- Front lid of a control box with mains voltage inside, hung at a cutting table where it gets knocked.
- Datum: the centre of the box's front, seen from outside. The box is 196 mm wide and 244 high.
- The box has inward lips along its top and bottom edges, with M4 threads at ±80 mm across and ±110 mm up. The screws also hold an instruction card and its frame on the outside.
- The lid needs its own earth connection: an M4 stud that reaches about 10 mm inside, on a lead from the box's floor.
- Units on the left wall reach up to 58 mm in from it, and to within 6 mm of the lid.
- Service staff open it often. 300 a year.

The box already has lips to screw to, so the lid can stay flat. It is laser cut from 1.5 mm DC01 and painted, with no bends to fit over the box.

It covers the box's full 196 x 244 mm, so no edge of the box stands proud along its sides, and its corners are rounded to 2 mm for the hands that take it off. The box's side walls end square and show 0.8 mm past these corners, so they are to be filed round there before the box is painted. The four screw holes are 4.5 mm, which gives M4 screws enough play to find threads in a bent box.

Paint insulates, and screws through painted sheet are no reliable earth. The lid therefore has a 4 mm hole for a pressed-in stud, whose seat is kept bare. It lies 50 mm right of centre and 40 mm below it. Near the left wall, a stud 10 mm long could strike the units behind the lid. Low on the right it is clear of them and near the floor where its lead starts.

The model, in OpenSCAD:

```openscad
// Box lid.

$fn = 96;

SHEET = 1.5;
CLEAR_M4 = 4.5;
BOX_W = 196;
BOX_H = 244;
BOX_R = 2;
LID_SCREW = [80, 110];
LID_EARTH = [50, -40];
SIDES = [-1, 1];
eps = 0.01;

module rounded_rectangle(w, h, r) {
    offset(r) square([w - 2 * r, h - 2 * r], center = true);
}

// A hole through the sheet.
module hole(point, d) {
    translate([point[0], point[1], -eps])
        cylinder(d = d, h = SHEET + 2 * eps);
}

difference() {
    linear_extrude(SHEET) rounded_rectangle(BOX_W, BOX_H, BOX_R);

    for (i = SIDES, j = SIDES)
        hole([i * LID_SCREW[0], j * LID_SCREW[1]], CLEAR_M4);

    hole(LID_EARTH, 4);
}
```
